Four screw guides must be set by hand to different hole patterns and then stay put. Design the arm that holds one guide on its carriage plate; 240 a year.

The guide is an upright steel tube, 18 mm in diameter, held over a height of 12 mm. Above that it is 24 mm in diameter, and this shoulder rests on the arm. Take its axis in the innermost setting as the datum. The arm lies flat on the plate under two M6 screws with 12 mm washers, in line with the tube at 52.5 and 70.5 mm. The tube must be able to move 26 mm outward, toward the screws. The arm must also swing 16 degrees either way about the outer screw; the plate has a curved slot for the inner one.

In the innermost setting the neighbouring tubes stand 36 mm away, at right angles to each other, with arms like this one. A slanted drive shaft pushes the tube sideways with about 8 N, some 100 mm above the arm.

Sliding and swinging both work with one straight slot along the arm: it slides past both screws, and turns about the outer one. The slot is 6.6 mm wide. Its centres run from 26.5 to 70.5 mm, because 26 mm of outward travel brings the inner screw to 26.5. The tail is 20 mm wide, which leaves 6.7 mm of metal on each side; the washers press on the inner 2.7 mm of it.

With tubes 36 mm apart, the head can't be much bigger than it is: 30 mm across leaves 6 mm between neighbours and 6 mm of wall round the tube.

The bore is reamed to 18.03 mm and the tube's shoulder sits flat on the arm, so the tube stands upright, and an M4 set screw from the side locks it. The side push is only 8 N, and friction under two M6 screws holds hundreds. It also tips the arm with 0.8 N m, which the pull of the screws holds easily.

I mill it from 6061, turn it over to face it to 12 mm, and anodise it.

CAD program (build123d, mm):

```python
"""Tube arm."""

import math
from collections import namedtuple
from build123d import *

UP, DOWN = Vector(0, 0, 1), Vector(0, 0, -1)
BACK = Vector(0, 1, 0)
CUT = Mode.SUBTRACT
COARSE = {3: 0.5, 4: 0.7, 5: 0.8, 6: 1, 8: 1.25, 10: 1.5, 12: 1.75}
CLEAR = {3: 3.4, 4: 4.5, 5: 5.5, 6: 6.6, 8: 9}
Holes = namedtuple("Holes", "kind d points along depth blind sink pitch")


def tapped(d, points, along, depth, blind=False, pitch=None):
    return Holes("tap", d, points, along, depth, blind, 0, pitch or COARSE[d])


def reamed(d, points, along, depth, blind=False):
    return Holes("ream", d, points, along, depth, blind, 0, 0)


PLATE_T = 15
NOSE_PLATE_Z = 1043
BIT_HALF = 18
BIT_R = BIT_HALF * math.sqrt(2)
ARM_T, ARM_W, ARM_END, ARM_SCREW_R = 12, 20, 106, (78, 96)
TUBE_ARM_HEAD, TUBE_ARM_SHIFT = 30, 26
TUBE_Z = 935
TUBE = [(18, NOSE_PLATE_Z + PLATE_T + ARM_T - TUBE_Z), (24, 48)]
TUBE_ARM_HOLES = [reamed(TUBE[0][0] + 0.03, [(0, 0, ARM_T)], DOWN, ARM_T), tapped(4, [(0, -TUBE_ARM_HEAD / 2, ARM_T / 2)], BACK, TUBE_ARM_HEAD / 2 - 7)]


def on(point, out=UP, across=None):
    """A place at a point, with its z along out and its x along across."""
    return Location(Plane(origin=Vector(point), x_dir=across, z_dir=out))


def outline(points, plane=Plane.XY):
    with BuildSketch(plane) as sketch:
        with BuildLine():
            Polyline(*points, close=True)
        make_face()
    return sketch.sketch


def spun(points, mode=Mode.ADD):
    """Revolves (radius, z) points about z."""
    revolve(outline(points, Plane.XZ), Axis.Z, mode=mode)


def drill_size(row):
    return {"tap": round(row.d - row.pitch + 0.01, 1), "ream": round(row.d - 0.2, 1) if row.d < 13 else round(row.d) - 0.25}.get(row.kind, row.d)


def drill_depth(row):
    """To the end of the drill's full diameter."""
    return row.depth + row.blind * {"tap": 3 * row.pitch, "ream": 1}.get(row.kind, 0)


def bore(rows):
    for row in rows:
        r, pilot, end = row.d / 2, drill_size(row) / 2, drill_depth(row)
        mouth = [(row.sink / 2, 0), (r, row.sink / 2 - r)] if row.sink else [(r, 0)]
        floor = [(pilot, row.depth), (pilot, end)] if end > row.depth else []
        point = 0.6 * pilot if row.blind and row.kind != "flat" else 0
        with BuildPart(mode=Mode.PRIVATE) as hole:
            spun([(0, 0), *mouth, (r, row.depth), *floor, (0, end + point)])
        with Locations(*[on(p, row.along) for p in row.points]):
            add(hole.part, mode=CUT)


def slotted_tail(radius, shift):
    """The tail of an arm whose head stands at that radius from the middle of the four guides, with the slot that lets it move outward. ARM_END and ARM_SCREW_R are measured from there too."""
    with BuildSketch() as sketch:
        with Locations(((ARM_END - radius) / 2, 0)):
            RectangleRounded(ARM_END - radius, ARM_W, 5)
        near, far = ARM_SCREW_R[0] - radius - shift, ARM_SCREW_R[1] - radius
        with Locations(((near + far) / 2, 0)):
            SlotCenterToCenter(far - near, CLEAR[6], mode=CUT)
    return sketch.sketch


with BuildPart() as part:
    with BuildSketch() as sketch:
        Circle(TUBE_ARM_HEAD / 2)
        add(slotted_tail(BIT_R, TUBE_ARM_SHIFT))
        fillet(sketch.vertices().filter_by(lambda v: 0 < v.X < TUBE_ARM_HEAD / 2 and abs(abs(v.Y) - ARM_W / 2) < 0.01), 5)
    extrude(amount=ARM_T)
    bore(TUBE_ARM_HOLES)

result = part.part
```
